- Stiffens the bracket that carries a diesel engine's air cleaner. The bracket has two inside corners to brace, on opposite sides of its upright.
- Bracket: 6 mm plate, 170 mm wide, bent to an inside radius of 8 mm.
- Datum for each corner: where the two inner faces would meet, at mid-width.
- Lower corner: the sole runs 94 mm out from the upright. Bolts stand 36 and 76 mm out, 55 mm to each side, with heads 22 mm across.
- Upper corner: the shelf runs 135 mm out on the other side. Bolts stand 45 and 115 mm out, also 55 mm to each side.
- Upright: 263 mm between the sole's upper face and the shelf's underside.
- Load: a 9 kg cleaner, centred 140 mm above the shelf, shaken at 3 g along the engine (265 N).
- Oily, warm engine bay; 600 a year.

The upright is the weak part. As a bare 170 x 6 mm plate it would let the shelf sway by about 5 mm under 265 N. A web standing square to it, at mid-width, adds depth where the plate has none.

One shape fits both corners. It runs 88 mm along the sole or shelf and 245 mm along the upright, which leaves 18 mm free at the far end. With one web on each side, the upright is backed over all but 13 mm at each end.

The inner corner is cut off by 13 mm, so it clears the 8 mm bend and no weld lies on it. The two tips are 12 mm blunt, which gives the welds a solid end. At mid-width there is about 41 mm from the web's face to the nearest bolt head, enough for a socket.

It is 6 mm S235 like the bracket, laser cut flat, welded on and powder coated with it.

The model, in build123d:

```python
"""Cleaner gusset. One stands on the bracket's sole and one hangs under its shelf: they keep the cleaner from swaying."""

import math
from build123d import *

CRANK_Z = 920
HOUSING_PAD_Z = 265
GUSSET_T = 6
GUSSET_TIP = 12
TURBO_Z = 1600
CLEANER_FOOT = 140
CLEANER_BRACKET_T = 6
CLEANER_BRACKET_R = 8
CLEANER_SOLE = 100
X, Y, Z = Vector(1, 0, 0), Vector(0, 1, 0), Vector(0, 0, 1)
AXES = {"X": (Plane.YZ, X), "Y": (Plane.XZ, Y), "Z": (Plane.XY, Z)}


def rounded_line(points, radii, closed):
    """A wire through the points, with each corner rounded by its radius."""
    corners = []
    for k, (p, r) in enumerate(zip(points, radii)):
        if not r:
            corners.append((p,))
            continue
        a, b = (points[k - 1] - p).normalized(), (points[(k + 1) % len(points)] - p).normalized()
        half = math.acos(a.dot(b)) / 2
        run = r / math.tan(half)
        corners.append((p + a * run, p + (a + b).normalized() * (r / math.sin(half) - r), p + b * run))
    edges = []
    for k, corner in enumerate(corners):
        if (k or closed) and (corners[k - 1][-1] - corner[0]).length > 1e-6:
            edges.append(Edge.make_line(corners[k - 1][-1], corner[0]))
        if len(corner) == 3:
            edges.append(Edge.make_three_point_arc(*corner))
    return Wire(edges)


def outline(*corners):
    """A closed sketch through corners (u, v) or (u, v, radius)."""
    if sum(a[0] * b[1] - a[1] * b[0] for a, b in zip(corners, corners[1:] + corners[:1])) < 0:
        corners = corners[::-1]
    return Face(rounded_line([Vector(*c[:2]) for c in corners], [c[2] if len(c) > 2 else 0 for c in corners], True))


def pad(axis, start, end, *sketches, mode=Mode.ADD):
    """Extrudes sketches along an axis, from start to end."""
    plane, way = AXES[axis]
    seat = Location(way * min(start, end)) * plane.location
    extrude([seat * s for s in sketches], amount=abs(end - start), dir=way, mode=mode)


CLEANER_BASE_Z = CRANK_Z + HOUSING_PAD_Z
CLEANER_RISE = TURBO_Z - CLEANER_FOOT - CLEANER_BASE_Z - CLEANER_BRACKET_T
wide = CLEANER_SOLE - 2 * CLEANER_BRACKET_T
high = CLEANER_RISE - 2 * GUSSET_TIP
bend_r = CLEANER_BRACKET_R

snipe = bend_r + 5
with BuildPart() as part:
    pad("X", -GUSSET_T / 2, GUSSET_T / 2, outline((-snipe, 0), (-wide, 0), (-wide, GUSSET_TIP), (-GUSSET_TIP, high), (0, high), (0, snipe)))

result = part.part
```
